An airship's propeller arm is a tube that tilts, with a drive shaft turning inside it. This part closes the tube's inner end, carries the tilt lever and supports the shaft.

Datum: the tube's inner end.
- Tube: 60 mm, bored 54.5 mm for 63 mm, with four 6.2 mm holes 36 mm in for M6 screws.
- Lever: 15 mm thick, bore 50 mm, its near face 13 mm outside the tube. It has six 6.6 mm holes on a 70 mm circle, one of them 45° from a tube hole. Its M6 screws are 25 mm long. Torque up to 180 N m at the tilt motor's peak.
- Shaft: 20 mm, 3,000 rpm. Two more bearings hold it at the tube's outer end, the nearer one centred 702 mm in. A pulley centred 62 mm outside the tube pulls with about 900 N. Nothing may stand more than 28 mm outside the tube.
- Needle bearings: 26 mm outside, 20 mm long.
- Eight a year.

Everything here is round about one axis, so the hub is turned from 6061-T6 bar, then drilled, tapped and anodised.

The pulley overhangs, so with one bearing here the shaft would bend and run aslant in it. I put one at each end of the hub, 70 mm apart between centres. The inner one then carries 900 × 114 / 70 = 1.5 kN. The pair also holds the shaft's slope, which raises its whirling speed. The seats are 25.98 mm, a press fit, with a 22 mm bore between them as a shoulder.

A 62 mm spigot fills the tube's bore with 0.05 mm of play. The 86 mm flange closes the 13 mm gap to the lever and gives the M6 screws 10 mm of thread. At 180 N m each of the six carries 860 N. A 49.95 mm pilot centres the lever, so the screws do not have to. Four tapped holes in the spigot take the tube's screws.

CAD program (CadQuery, mm):

```python
"""Tube hub."""

import cadquery as cq

TILT_TUBE_X = (88, 890)
SPIGOT_D = 54.5
SPIGOT_PLAY = 0.05
HUB_SPIGOT = 62
TUBE_SCREWS_X = (124, 830)
NEEDLE_SEAT = 25.98
NEEDLE_W = 20
WHEEL_X, WHEEL_T, WHEEL_PILOT, WHEEL_PCD, WHEEL_SCREWS = 60, 15, 50, 70, 6
BRIDGE_ANGLE = -30

HUB_BORE = 22


def make_tube_hub():
    """The inner end of a tilt tube: it carries the tilt lever (WHEEL in the names), and two bearings, which keep the shaft from whirling.
    z runs outward along the tube, whose inner end lies at z = 88."""
    flange = TILT_TUBE_X[0] - WHEEL_X - WHEEL_T
    edge = 0.5

    hub = (
        cq.Workplane("XY", origin=(0, 0, WHEEL_X))
        .circle((WHEEL_PILOT - 0.05) / 2).extrude(WHEEL_T)
        .faces(">Z").workplane().circle(86 / 2).extrude(flange)
        .faces(">Z").workplane().circle((SPIGOT_D - SPIGOT_PLAY) / 2).extrude(HUB_SPIGOT)
        .faces(">Z").workplane().hole(HUB_BORE)
        .faces(">Z").workplane().hole(NEEDLE_SEAT, NEEDLE_W)
        .faces("<Z").workplane().hole(NEEDLE_SEAT, NEEDLE_W)
    )

    # corners broken at both ends, on the flange rim and on the bore between the seats
    hub = hub.faces("<Z or >Z").edges().chamfer(edge)
    hub = hub.edges(cq.selectors.RadiusNthSelector(-1)).chamfer(edge)
    hub = hub.edges(cq.selectors.RadiusNthSelector(0)).chamfer(edge)

    wheel_screws = (
        cq.Workplane("XY", origin=(0, 0, WHEEL_X + WHEEL_T))
        .polarArray(WHEEL_PCD / 2, 90 + BRIDGE_ANGLE, 360, WHEEL_SCREWS)
        .circle(3).extrude(flange)
    )
    hub = hub.cut(wheel_screws)

    # each drilling crosses the spigot and makes two opposite holes
    for angle in (45, 135):
        tube_screws = (
            cq.Workplane("YZ", origin=(0, 0, TUBE_SCREWS_X[0]))
            .circle(3).extrude(SPIGOT_D / 2, both=True)
            .rotate((0, 0, 0), (0, 0, 1), angle)
        )
        hub = hub.cut(tube_screws)
    return hub


result = make_tube_hub()
```
